A removable cover closes the back of a pool cleaner's upper housing and holds that housing down at the rear. Heights are from the floor, y is rearward from the cleaner's datum, x from its middle.
- Opening in the housing: 47 mm wide from y 27 to 67, narrowing to about 39 mm at y 152. Its top edge is at about 245 mm near the pipe and drops to 177 mm at the rear.
- Housing's seats to press on: height 174.3 mm, from y 136 rearward.
- Feed pipe: 30 mm across, upright at y 44, bending back 23.5 degrees from 240 mm up.
- Float stem: 13 mm across, runs rearward at 228 mm. The float on it is 72 mm across, from y 87.
- Rear wall of the frame: y 144. A water jet 10 mm across, which tilts 12 degrees each way about y 137, leaves it at 158 mm, between two screw points at x ±14 for 4.2 mm screws.
- Goes on from behind, after the housing and before the float. Sun and chlorinated water. 30,000 a year.

The cover goes on from behind, so I also draw it rearward from the mould. The holes for stem, jet and screws then all lie along the draw and need no slides. The sides do need them: from y 112 to 136 they narrow toward the rear by 1 mm each, and the wider shoulders shut that notch in from behind. A plain two-part mould couldn't let the cover go, so I have it moulded with a small slide on each side there. The slides reach in 6 mm past the ends of the shoulders, and draw back 7 mm before the cover is pushed out. It is ASA for the sun, moulded about 2.5 mm thick, and up to 3.7 mm at the shoulders.

Its top dips in a scoop under the float. In front it ends in two fingers that pass either side of the feed pipe. The gap between them has a 16.3 mm radius centred 2.5 mm behind the pipe's axis, because the pipe is already bending back there. The fingers' undersides and inner sides lean by 3 degrees so that the mould can part, which leaves the tips 1.4 mm thick.

A flap 52 mm wide lies on the frame's rear wall and takes both screws in shallow spot faces. Above it, shoulders of the same width reach over the housing's seats, within 0.1 mm, and so keep the housing down. The stem's hole is 18 mm and the jet's 19 mm, which leaves the jet room to tilt.

The part in build123d (millimetres):

```python
"""Rear cover."""

import math
from build123d import *

WALL = 2.5
DRAFT = 0.6
CLEAR_D = 4.5
TAIL_Y = 144
SCOOP = ((67, 244), (69, 227), (75, 208), (86, 193), (103, 183), (124, 179), (152, 177))
FLAP_Z, FLAP_HALF, SPOT_FACE, SHOULDER_Y, SHOULDER_Z = 140, 26, 0.4, 136, 174.3
FINGER_Y, FINGER_TOP, FINGER_TAPER, FORK_Y, FORK_R = 27.2, 244.9, 3, 46.5, 16.3  # the rear cover's fingers beside the feed pipe
STEM_Z = 228
STEM_R = 6.5
THRUST_Z = 158
THRUST_SCREW_X = 14
ALONG_X = Plane.YZ  # a piece's z lies along the product's x
REARWARD = Plane(origin=(0, 0, 0), x_dir=(1, 0, 0), z_dir=(0, 1, 0))


def lean(height, angle=DRAFT):
    return height * math.tan(math.radians(angle))


def polar(r, degrees):
    return r * math.cos(math.radians(degrees)), r * math.sin(math.radians(degrees))


def outline(*runs):
    """A closed face through points; a list of points among them is a smooth curve, and a point's third number is the radius of its corner."""
    ends = [(r[0], r[-1]) if isinstance(r, list) else (r[:2], r[:2]) for r in runs]
    with BuildSketch() as face:
        with BuildLine():
            for run, (_, end), (start, _) in zip(runs, ends, ends[1:] + ends[:1]):
                if isinstance(run, list):
                    Spline(*run)
                if math.dist(end, start) > 1e-6:
                    Line(end, start)
        make_face()
        for x, y, radius in (r for r in runs if isinstance(r, tuple) and len(r) == 3):
            fillet(face.vertices().sort_by_distance((x, y))[0], radius)
    return face.sketch


def disc(d, at=(0, 0)):
    return Pos(*at) * Face(Wire.make_circle(d / 2))


def oblong(x0, x1, y0, y1):
    return outline((x0, y0), (x1, y0), (x1, y1), (x0, y1))


def raised(face, start, end, taper=0, on=Plane.XY, mode=Mode.ADD):
    """Extrudes a face between two levels of a plane; with a taper it narrows toward the end."""
    return extrude(on.offset(start) * face, amount=abs(end - start), dir=on.z_dir * math.copysign(1, end - start), taper=taper, mode=mode)


def normals(points):
    """Unit normals to the right of a run of points."""
    out = []
    for k, point in enumerate(points):
        before, here, after = Vector(*points[max(k - 1, 0)]), Vector(*point), Vector(*points[min(k + 1, len(points) - 1)])
        way = sum((v.normalized() / v.length for v in (here - before, after - here) if v.length), Vector()).normalized()
        out.append((way.Y, -way.X))
    return out


def beside(points, gap):
    return [(p[0] + gap * n[0], p[1] + gap * n[1]) for p, n in zip(points, normals(points))]


def mirrored(half):
    return [*half, *((-x, y) for x, y in reversed(half))]


def cover_underside():
    """The rear cover's inner line in side view, from the tips of its fingers to the foot of its flap."""
    ridge = (SCOOP[0][0] - WALL, SCOOP[0][1] - WALL)
    return (FINGER_Y, ridge[1] + lean(ridge[0] - FINGER_Y, FINGER_TAPER)), [ridge, *beside(SCOOP, WALL)[1:-1], (TAIL_Y, 174.8)], (TAIL_Y, FLAP_Z)


def cover_fork(mode):
    """The gap between the cover's fingers, which pass the feed pipe."""
    arc = [tuple(Vector(0, FORK_Y) + polar(FORK_R, a))[:2] for a in range(10, 171, 20)]
    half = arc[0][0] + lean(arc[0][1] - 20, FINGER_TAPER)
    return raised(outline((-half, 20), (half, 20), arc), 238, 250, mode=mode)


def cover_holes():
    return (2 * STEM_R + 8, 0, STEM_Z), (19, 0, THRUST_Z), *((CLEAR_D + 0.3, s * THRUST_SCREW_X, THRUST_Z) for s in (1, -1))


tip, under, foot = cover_underside()
with BuildPart() as part:
    raised(outline(tip, under, (TAIL_Y + WALL, under[-1][1]), [(TAIL_Y + WALL, 177.2), *SCOOP[-2::-1]], (FINGER_Y, FINGER_TOP)), -30, 30, on=ALONG_X)
    raised(outline(*mirrored(((23.5, 20), (23.1, 67), (19.3, 152)))), 130, 250, mode=Mode.INTERSECT)
    with BuildSketch(REARWARD.offset(TAIL_Y)) as flap:
        add(oblong(-FLAP_HALF, FLAP_HALF, -under[-1][1], -FLAP_Z))
        fillet(flap.vertices().group_by(Axis.Y)[-1], 3)
    extrude(amount=WALL)
    shoulders = outline((SHOULDER_Y, SHOULDER_Z + 0.1), (TAIL_Y + WALL, SHOULDER_Z - 0.05), (TAIL_Y + WALL, 177.2), (SHOULDER_Y, 178.1))
    raised(shoulders, -FLAP_HALF, FLAP_HALF, on=ALONG_X)  # a slide on each side of the mould forms the notch ahead of them
    cover_fork(Mode.SUBTRACT)
    for d, x, z in cover_holes():
        raised(disc(d, (x, -z)), 152, 60 if z > 200 else 140, 1, on=REARWARD, mode=Mode.SUBTRACT)
    for s in (1, -1):
        raised(disc(8.4, (s * THRUST_SCREW_X, -THRUST_Z)), TAIL_Y + WALL, TAIL_Y + WALL - SPOT_FACE, on=REARWARD, mode=Mode.SUBTRACT)

result = part.part
```
